- Leads air and litter up through the floor of a sweeper's hopper and lets them out above two bins.
- Datum: the pipe's axis, heights from the inside of the hopper's floor, which is 4 mm polypropylene.
- Below, the stream comes from a duct of 85 mm bore, at 0.12 m³/s. Nothing after it may be narrower.
- The bins stand on the same floor, one on each side, with hollows of 107.6 mm diameter round the pipe. They are lifted straight up. The sills of their inlet windows are at 240.
- A screen about 350 above the floor turns the stream outward.
- Grit, wet leaves and now and then a jam, which has to be cleared by hand from above.
- Wanted: 100 a year.

A jam decides the shape: a straight open pipe can be pushed clear from above, while an elbow or a cap would hold the litter. So this is plain pipe with square-sawn ends.

I choose polypropylene, because it welds to the hopper's floor with hot air and doesn't rust. Pipe of 101.6 mm with a 6 mm wall has a bore of 89.6. That is wider than the duct, and 0.12 m³/s still moves at 19 m/s in it. The thick wall gives grit something to wear and makes a broad foot for the weld. Polypropylene pipe isn't stocked in this size, so pipe of 110 x 10 mm, which has a bore of 90, is sawn to length and turned down to 101.6 outside.

Outside, 3 mm stay free all round to the bins' hollows, so they lift out without rubbing.

The length is 240 mm, level with the window sills. A shorter pipe would blow against the bins' walls. Above it, about 110 mm remain to the screen, where the stream spreads to both sides.

The model, in FreeCAD:

```python
"""Standpipe. Straight and open, so that it can be pushed clear from above once the hopper is pulled out of the sweeper."""

import FreeCAD as App
import Part
from FreeCAD import Vector

RISER_WALL = 6
STANDPIPE_D = 101.6
STANDPIPE_H = 240

d = STANDPIPE_D
wall = RISER_WALL
length = STANDPIPE_H

outside = Part.makeCylinder(d / 2, length)
bore = Part.makeCylinder(d / 2 - wall, length)

result = outside.cut(bore)
Part.show(result)
```
